Hang a control board, 130 × 56 mm, on edge beside a cup of liquid and shield it from drips and splashes. The board hangs under a 3 mm metal ring that has 4.5 mm holes at x = 159, y = ±45 mm from the cup's axis, with M4 screws put in from above. Its back lies at x = 156 mm; its M3 holes are at y = ±60.5 mm, 14.5 and 55.5 mm below the ring, and at y = 0, 37 mm below. Parts and plugs stand up to 9 mm off its back, facing outward. The cup's wall is at radius 117 mm and the robot's cover begins at radius 197 mm. The unit is screwed up as one piece where no hand can hold a nut; 800 a year.

Drips fall from above and splashes come from the cup, so two faces are enough: a roof and a wall. One bend in a laser-cut 2 mm aluminium sheet makes both.

- The wall stands at x = 146 mm, between cup and board. It is 68 mm deep and 134 mm wide, so it covers the whole board.
- The roof runs 22 mm outward. Board and plugs end about 19 mm from the wall's cup side, so they stay beneath it.
- Two 5.4 mm holes in the roof take pressed-in M4 nuts. The screws come from above, and nobody has to hold a nut.
- Five 4.2 mm holes in the wall take pressed-in standoffs, which keep the board 8 mm off the metal. The fifth, near the middle, supports the board where plugs are pushed in.

These holes are drilled in a jig after bending, so the bend's tolerance doesn't shift the board.

The part in FreeCAD (millimetres):

```python
"""Mist bracket. x = 0 is the wall's cup side, 146 mm from the cup's axis; z = 0 is the roof's top, which lies against the ring's underside."""

import math
import FreeCAD as App
import Part
from FreeCAD import Vector


def pair(x, y, centre=(0, 0)):
    return [(centre[0] - x, centre[1] + y), (centre[0] + x, centre[1] + y)]


def four(x, y, centre=(0, 0)):
    return pair(x, -y, centre) + pair(x, y, centre)


CLINCH_HOLE = 5.4
STUD_HOLE = 4.2  # self-clinching standoff M3
BASE_T = 4
DECK_T = 4
SHEET = 2
BASE_POST = 138
WAIST_POST = 99
UPRIGHT = 360
BASE_Z = 63  # undersides of the plates
BASE_TOP = BASE_Z + BASE_T
MIDDLE_Z = BASE_TOP + BASE_POST
MIDDLE_TOP = MIDDLE_Z + DECK_T
UPPER_Z = MIDDLE_TOP + WAIST_POST
UPPER_TOP = UPPER_Z + DECK_T
TOP_RING_Z = UPPER_TOP + UPRIGHT
MIST_BOARD_Z = 637
MIST_BOARD_HOLES = four(60.5, 20.5) + [(0, -2)]
MIST_BRACKET_W = 134
MIST_BRACKET_LINE = [(22, 0), (0, 0), (0, -68)]
MIST_BRACKET_HOLES = [(13, -45), (13, 45)]
MIST_STANDOFFS = [(y, MIST_BOARD_Z - TOP_RING_Z + z) for y, z in MIST_BOARD_HOLES]  # on the bracket


def strip(line, thickness, y):
    """The edge of a sheet that lies left of a roof-and-wall line, bent at an inner radius of one thickness."""
    reach, foot = line[0][0], line[-1][1]
    bend = 2 * thickness  # outer radius

    def point(x, z):
        return Vector(x, y, z)

    def middle(radius):
        offset = bend - radius * math.sqrt(0.5)
        return point(offset, -offset)

    return Part.Face(Part.Wire([
        Part.LineSegment(point(reach, 0), point(bend, 0)).toShape(),
        Part.Arc(point(bend, 0), middle(bend), point(0, -bend)).toShape(),
        Part.LineSegment(point(0, -bend), point(0, foot)).toShape(),
        Part.LineSegment(point(0, foot), point(thickness, foot)).toShape(),
        Part.LineSegment(point(thickness, foot), point(thickness, -bend)).toShape(),
        Part.Arc(point(thickness, -bend), middle(thickness), point(bend, -thickness)).toShape(),
        Part.LineSegment(point(bend, -thickness), point(reach, -thickness)).toShape(),
        Part.LineSegment(point(reach, -thickness), point(reach, 0)).toShape(),
    ]))


# a roof over the board and a wall toward the cup
bracket = strip(MIST_BRACKET_LINE, SHEET, -MIST_BRACKET_W / 2).extrude(Vector(0, MIST_BRACKET_W, 0))
holes = [Part.makeCylinder(CLINCH_HOLE / 2, SHEET + 2, Vector(x, y, -SHEET - 1)) for x, y in MIST_BRACKET_HOLES]
holes += [Part.makeCylinder(STUD_HOLE / 2, SHEET + 2, Vector(-1, y, z), Vector(1, 0, 0)) for y, z in MIST_STANDOFFS]
bracket = bracket.cut(holes)

result = bracket
Part.show(result)
```
